- Upper guard of a see-through toy hoverbike, 250 mm long, with four rotors; it also carries saddle and rider.
- Datum: x = 0 midway from nose to tail, y = 0 in the middle, z = 0 on the floor.
- Upper propellers: 55 mm across, at z = 47, centred on (-56, -12.5) and (67, -12.5). Their air must pass.
- Sockets below, 3.6 mm wide and 1.2 deep: floors at z = 35.1 for x = -9.5 and 28.5, y = ±22.5; at z = 32.3 for x = ±121.8, y = 0. A 1.4 mm screw rises through each.
- Lower cage: its rim at z = 36.8, y about ±29, carries the waist.
- Saddle: stands at z = 38 from x = -13.5 to 33.5, inner faces of its skirts at y = ±25. Its ends rise to (-23.5, 77) and (52, 78) in x and z. Four 1.4 mm screws enter it from below at x = -2 and 21, y = ±21.3.
- Carton: 110 mm wide.
- Knocks of about 24 N; low mass.
- 50,000 a year.

The guard must be open, light and able to spring back, so it is a thin PP moulding: a rounded hull cut into ribs by large windows. Top windows face the mould's draw. The side windows lie across it and need two slides, which 50,000 a year pays for.

The wall is about 0.8 mm high up at the waist, 1.0 high up on the ribs, and 2.3 in the feet of both and in the outer rails, over the rails' whole free length, ends included. These free rails take the knocks: at 1.4 mm they are estimated to yield at about 10 N, well short of the 24 N. Strength in bending grows with the square of the thickness, so 2.3 mm brings them to about 10 × (2.3 / 1.4)² = 27 N. They thicken inward, which leaves about 1.5 mm to the tips of the upper propellers.

Two sills, 1.2 mm thick, join front and rear and give the saddle its deck. Small ribs on them stand just inside the saddle's skirts and place it before its screws go in, through 1.8 mm holes.

Six bosses, 3.2 mm at their ends, drop into the 3.6 mm sockets. The 0.4 mm of play takes up the scatter of a long moulding, and the pilots have lead-ins for screws from below.

CAD program (FreeCAD, mm):

```python
"""Upper cage."""

import math
import FreeCAD as App
import Part
from FreeCAD import Vector

DRAFT = 1  # on bosses and ribs
WALL = 1  # of the cages' ribs
WAIST_WALL = 0.8
UPPER_RAIL = 2.3  # of the free outer rails, which take the knocks
RAIL_TOP = (0.6, 0.75)  # shares of a section's height between which the wall thins from rail to rib
RAIL_ENDS = (119, 125)  # and the distances from x = 0 between which it does so at nose and tail
WAIST, BLEND = (-18, 38), 18  # x of the waist's ends, and the length beyond them over which the wall changes
SEAM = 0.25  # between saddle and cage
UPPER_BASE = 26
UPPER_PINCH = (46, 60)  # between these heights a section narrows by its pinch
UPPER_ROWS = [(-126, 6, 33, 2.5, 0), (-121, 11.5, 44, 2.6, 0), (-111, 21.5, 55, 2.4, 0), (-101, 31, 64, 2.1, 0), (-82, 44.5, 75, 2, 0), (-58, 55, 79, 2, 0), (-46, 56, 78, 2, 0.02), (-36, 52, 76.7, 2.2, 0.2),
              (-28, 44, 76.6, 2.4, 0.32), (-20, 35, 76, 2.4, 0.3), (-11, 26.5, 75, 2.4, 0.2), (10, 25, 73, 2.2, 0.1), (31, 26, 73, 2.1, 0), (41, 34.5, 73, 2.1, 0.08), (49, 44.2, 72.5, 2, 0.09), (58, 50.7, 72.5, 2, 0.03),
              (71, 52.1, 72, 2, 0), (87, 44.3, 68, 2, 0), (100, 34.5, 58, 2, 0), (112, 22, 48.5, 2.1, 0), (121, 11.5, 42.5, 2.4, 0), (126, 6, 33, 2.5, 0)]
DECK_Z = 38  # top of the sills, on which the saddle stands
SILL_Z = 36.8  # their underside, where the cages meet
SILL_EDGE = [(-19, 32.7), (-9, 31.2), (9, 30.4), (27, 30.8), (39.5, 31)]
SILL_INNER = [(35.8, 27), (32.8, 25.2), (32.5, 19.3), (-12.5, 19.3), (-12.8, 25.8), (-15, 27.6)]
BEAD = (1.2, 0.6)  # along the edge of each sill
UPPER_RIM = [(-135, 35), (-103, 34.9), (-85, 39.2), (-74, 43.5), (-54, 49), (-30, 49.2), (-18.5, 37.3, 3),
             (39.5, 37.3, 3), (52, 45.6), (73, 47.5), (88, 41.8), (95, 37.6), (110, 34), (135, 34.6)]
COWL_Z = 77  # lower edge of the cowl, and axis of the handlebar
SADDLE_EDGE = [(-50, COWL_Z), (-23.5, COWL_Z, 1), (-22, 60), (-13.5, DECK_Z, 2), (33.5, DECK_Z, 2), (36, 56), (44, 68), (52, 78)]
SIDE_WINDOWS = [  # x, z
    [(-120.5, 39, 4), (-109, 48), (-91, 57), (-77, 61.5, 6), (-86, 42, 6), (-105.5, 37.5)],
    [(-81.5, 44, 5), (-73, 63, 7), (-57, 68), (-37, 69.5), (-27, 58), (-18.5, 43.5, 4), (-32, 51.8), (-52, 52), (-65, 49.3)],
    [(37, 39.3, 2), (39.5, 54), (51.5, 66), (67, 65), (85, 59.5, 7), (91.5, 43.5, 5), (75, 49.7), (61, 49.3), (51, 47.8)],
    [(89.5, 57, 4), (108, 45.5), (121, 38.5, 4), (110, 36.3), (95.5, 41.5, 4)]]
TOP_WINDOWS = [  # x, y, one half
    [(-119.5, 4), (-110, 15), (-86, 28), (-62, 32), (-43, 26.5), (-37.5, 18), (-33.5, 11)],
    [(50.5, 8), (68, 26.5), (90, 26), (111, 12), (119.5, 3)]]
DOTS, DOT_D = [(x, s * y) for x, y in ((-72.8, 32.4), (48.7, 20.7)) for s in (-1, 1)], 1.2  # small holes where the upper ribs meet
SILL_RIB = (4, 15), (23.8, 24.7), 1.6  # x, y and height: the saddle's skirts are put down outside these
PILOT = 1.1
CLEAR = 1.8
BOSS_D = 3.2
CAGE_SCREWS = [(x, y) for x in (-9.5, 28.5) for y in (-22.5, 22.5)]
SADDLE_SCREWS = [(x, y) for x in (-2, 21) for y in (-21.3, 21.3)]
TIP_SCREWS = [(-121.8, 0), (121.8, 0)]
TIP_Z = 33.5
SPIGOT = 1.2
SPIGOT_LEAD = 0.3
MID_Z = 33  # half way between the two levels of propellers
ROOT_H = 6.6


def rounded_edges(corners, closed):
    """Lines and curves that follow the corners and round each one off."""
    spots, edges, count = [Vector(*c[:2]) for c in corners], [], len(corners)
    curves = []
    for k in range(count) if closed else range(1, count - 1):
        reach = corners[k][2] if len(corners[k]) > 2 else math.inf
        ends = []
        for other in (spots[k - 1], spots[(k + 1) % count]):
            way = other - spots[k]
            ends.append(spots[k] + way * (min(reach, way.Length / 2) / way.Length))
        curves.append((ends[0], spots[k], ends[1]))
    last = curves[-1][2] if closed else spots[0]
    for start, corner, end in curves:
        if (start - last).Length > 1e-6:
            edges.append(Part.LineSegment(last, start).toShape())
        curve = Part.BezierCurve()
        curve.setPoles([start, corner, end])
        edges.append(curve.toShape())
        last = end
    return edges if closed else edges + [Part.LineSegment(last, spots[-1]).toShape()]


def window(corners):
    """A closed outline with rounded corners."""
    return Part.Face(Part.Wire(rounded_edges(corners, True)))


def closed_by(corners, back):
    """The area between a rounded line and the straight lines that lead back to its start."""
    lines = Part.makePolygon([Vector(*p) for p in back]).Edges
    return Part.Face(Part.Wire(rounded_edges(corners, False) + lines))


def beyond(corners, v):
    """The area between a rounded line and the level v."""
    a, b = corners[0], corners[-1]
    return closed_by(corners, [b[:2], (b[0], v), (a[0], v), a[:2]])


def flipped(corners):
    return [(c[0], -c[1], *c[2:]) for c in reversed(corners)]


def across(face, y0=-80, y1=80):
    """A side view (x, z) drawn out along y."""
    side = face.rotated(Vector(0, 0, 0), Vector(1, 0, 0), 90).translated(Vector(0, y0, 0))
    return side.extrude(Vector(0, y1 - y0, 0))


def upright(face, z0, z1):
    """A plan view drawn out along z."""
    return face.translated(Vector(0, 0, z0)).extrude(Vector(0, 0, z1 - z0))


def eased(rows, count):
    """Rows at even steps, on curves that pass through the given ones and never overshoot them."""
    steps = [math.dist(a[:3], b[:3]) for a, b in zip(rows, rows[1:])]
    rates = [[(v - u) / h for u, v in zip(a, b)] for a, b, h in zip(rows, rows[1:], steps)]
    slopes = [rates[0], *([2 * p * q / (p + q) if p * q > 0 else 0 for p, q in zip(a, b)] for a, b in zip(rates, rates[1:])), rates[-1]]
    out = []
    for i in range(count):
        s, k = i * sum(steps) / (count - 1), 0
        while k < len(steps) - 1 and s > steps[k]:
            s, k = s - steps[k], k + 1
        t, h = s / steps[k], steps[k]
        out.append([(1 + 2 * t) * (1 - t) ** 2 * a + t * (1 - t) ** 2 * h * p + t * t * (3 - 2 * t) * b + t * t * (t - 1) * h * q for a, b, p, q in zip(rows[k], rows[k + 1], slopes[k], slopes[k + 1])])
    return out


def ramp(t):
    """From 0 to 1, without a corner."""
    t = min(max(t, 0), 1)
    return t * t * (3 - 2 * t)


def arch(base, count, waist, x, half, crown, fullness, pinch=0):
    """Points of a section that stands on z = base and leans in towards its crown."""
    points = []
    for k in range(count):
        c, s = math.cos(k * math.pi / (count - 1)), math.sin(k * math.pi / (count - 1))
        r = (abs(c) ** fullness + abs(s) ** fullness) ** (-1 / fullness)
        z = base + (crown - base) * r * s
        points.append(Vector(x, r * c * (half - 0.03 * abs(z - base)) * (1 - pinch * ramp((z - waist[0]) / (waist[1] - waist[0]))), z))
    return points


def cage_wall(x, height, rail):
    """Thin at the waist, thicker on the ribs, and thickest in the feet of both and all along the rails; height is a share of the section's."""
    wall = WAIST_WALL + ramp(max(WAIST[0] - x, x - WAIST[1]) / BLEND) * (WALL - WAIST_WALL)
    low, tips = (ramp((end - at) / (end - start)) for at, (start, end) in ((height, RAIL_TOP), (abs(x), RAIL_ENDS)))
    return wall + low * tips * (rail - wall)


def inset(grid, depth, i, k, rail):
    """A point of a grid of sections, moved inward by depth, a share of the cage's wall."""
    along = grid[min(i + 1, len(grid) - 1)][k] - grid[max(i - 1, 0)][k]
    round_about = grid[i][min(k + 1, len(grid[i]) - 1)] - grid[i][max(k - 1, 0)]
    normal = along.cross(round_about)
    normal.normalize()
    flat = Vector(0, normal.y, normal.z)
    base, crown = grid[i][0].z, grid[i][len(grid[i]) // 2].z
    height = (grid[i][k].z - base) / (crown - base)
    return grid[i][k] + flat * (depth * cage_wall(grid[i][k].x, height, rail) / flat.Length ** 2)


def spline(points, first, last):
    """A cubic curve through the points, one unit of parameter apart, with these derivatives at its ends."""
    n = len(points) - 1
    # second derivatives at the points, from a tridiagonal system
    diagonal = [2.0] + [4.0] * (n - 1) + [2.0]
    bends = [(points[1] - points[0] - first) * 6]
    bends += [(points[i - 1] - points[i] * 2 + points[i + 1]) * 6 for i in range(1, n)]
    bends.append((last - points[n] + points[n - 1]) * 6)
    for i in range(1, n + 1):
        bends[i] = bends[i] - bends[i - 1] * (1 / diagonal[i - 1])
        diagonal[i] -= 1 / diagonal[i - 1]
    bends[n] = bends[n] * (1 / diagonal[n])
    for i in range(n - 1, -1, -1):
        bends[i] = (bends[i] - bends[i + 1]) * (1 / diagonal[i])
    poles = [points[0], points[0] + first * (1 / 3)]
    poles += [points[i] - bends[i] * (1 / 6) for i in range(1, n)]
    poles += [points[n] - last * (1 / 3), points[n]]
    curve = Part.BSplineCurve()
    curve.buildFromPolesMultsKnots(poles, [4] + [1] * (n - 1) + [4], [float(i) for i in range(n + 1)], False, 3)
    return curve.toShape()


def lofted(grid):
    """The solid through a grid of arches, with a left and a right face."""
    wires = []
    for row in grid:
        middle = len(row) // 2
        top = (row[middle + 1] - row[middle - 1]) * 0.5
        wires.append(Part.Wire([spline(row[:middle + 1], row[1] - row[0], top),
                                spline(row[middle:], top, row[-1] - row[-2]),
                                Part.LineSegment(row[-1], row[0]).toShape()]))
    return Part.makeLoft(wires, True, False, False, 8)


def hull(rows, base, depth, waist, rail, sections=48, count=29):
    """A smooth body along x through the rows; with depth, the room inside it."""
    grid = [arch(base, count, waist, *row) for row in eased(rows, sections)]
    if depth:
        grid = [[inset(grid, depth, i, k, rail) for k in range(count)] for i in range(sections)]
        grid = [[Vector(p.x, p.y, base - 0.5) if k in (0, count - 1) else p for k, p in enumerate(row)] for row in grid]
    return lofted(grid)


def upper_hull(share=0):
    return hull(UPPER_ROWS, UPPER_BASE, share, UPPER_PINCH, UPPER_RAIL)


def pins(places, d, root, tip, draft=DRAFT):
    """Round bosses or holes along z, d across at their tip and wider toward their root."""
    length = abs(tip - root)
    way = Vector(0, 0, math.copysign(1, tip - root))
    if not draft:
        return [Part.makeCylinder(d / 2, length, Vector(x, y, root), way) for x, y in places]
    return [Part.makeCone(d / 2 + length * math.tan(math.radians(draft)), d / 2, length, Vector(x, y, root), way) for x, y in places]


def block(x, y, root, tip, draft=DRAFT):
    """A rib or pocket along z that spans x and y at its tip and is wider toward its root."""
    grow = abs(tip - root) * math.tan(math.radians(draft))
    (x0, x1), (y0, y1) = sorted(x), sorted(y)
    ends = []
    for g, z in ((grow, root), (0, tip)):
        corners = [(x0 - g, y0 - g), (x1 + g, y0 - g), (x1 + g, y1 + g), (x0 - g, y1 + g), (x0 - g, y0 - g)]
        ends.append(Part.makePolygon([Vector(u, v, z) for u, v in corners]))
    return Part.makeLoft(ends, True, True)


def lead_ins(places, mouth):
    """For screws that come into their pilots from below."""
    return pins(places, PILOT - 0.1, mouth - 0.1, mouth + SPIGOT_LEAD, 45)


def saddle_notch():
    return across(beyond([(x + math.copysign(SEAM, x), *rest) for x, *rest in SADDLE_EDGE], 100))


posts = pins(TIP_SCREWS, BOSS_D, 50, TIP_Z - SPIGOT, 0.5)
cage = upper_hull()
cage = cage.cut([upright(window(w + flipped(w)), DECK_Z + 1, 90) for w in TOP_WINDOWS])
cage = cage.cut(across(beyond(UPPER_RIM, 0)).cut(posts))
cage = cage.cut(upper_hull(1).cut(posts))
cage = cage.cut(saddle_notch())

# sills
sill = upright(closed_by(SILL_EDGE, [SILL_EDGE[-1], *SILL_INNER, SILL_EDGE[0]]), SILL_Z, DECK_Z)
cage = cage.fuse([sill, sill.mirror(Vector(0, 0, 0), Vector(0, 1, 0))]).removeSplitter()
bead = [(x, y - 0.3) for x, y in SILL_EDGE[1:-1]]
bead = [(SILL_EDGE[0][0] + 5, SILL_EDGE[0][1] - 1.3, 0.5), *bead, (SILL_EDGE[-1][0] - 4, SILL_EDGE[-1][1] - 0.6, 0.5)]
bead += [(x, y - BEAD[0], *rest) for x, y, *rest in reversed(bead)]
cage = cage.fuse([upright(window(c), DECK_Z - 0.5, DECK_Z + BEAD[1]) for c in (bead, flipped(bead))])
cage = cage.fuse([block(SILL_RIB[0], [s * y for y in SILL_RIB[1]], DECK_Z - 0.3, DECK_Z + SILL_RIB[2], 2) for s in (-1, 1)])
cage = cage.fuse(pins(CAGE_SCREWS, BOSS_D, SILL_Z + 0.3, MID_Z + ROOT_H / 2 - SPIGOT) + pins(CAGE_SCREWS, BOSS_D, DECK_Z - 0.3, DECK_Z + 2.6))
cage = cage.removeSplitter()

cage = cage.cut(pins(CAGE_SCREWS, PILOT, MID_Z, DECK_Z + 3, 0) + lead_ins(CAGE_SCREWS, MID_Z + ROOT_H / 2 - SPIGOT) + lead_ins(TIP_SCREWS, TIP_Z - SPIGOT))
cage = cage.cut(pins(SADDLE_SCREWS, CLEAR, SILL_Z - 1, DECK_Z + 1, 0) + pins(DOTS, DOT_D, 58, 70, 0))
cage = cage.cut(pins(TIP_SCREWS, PILOT - 0.05, TIP_Z - SPIGOT - 1, TIP_Z - SPIGOT + 5.6, 0.6))
cage = cage.cut([across(window(w)) for w in SIDE_WINDOWS])

result = cage
Part.show(result)
```
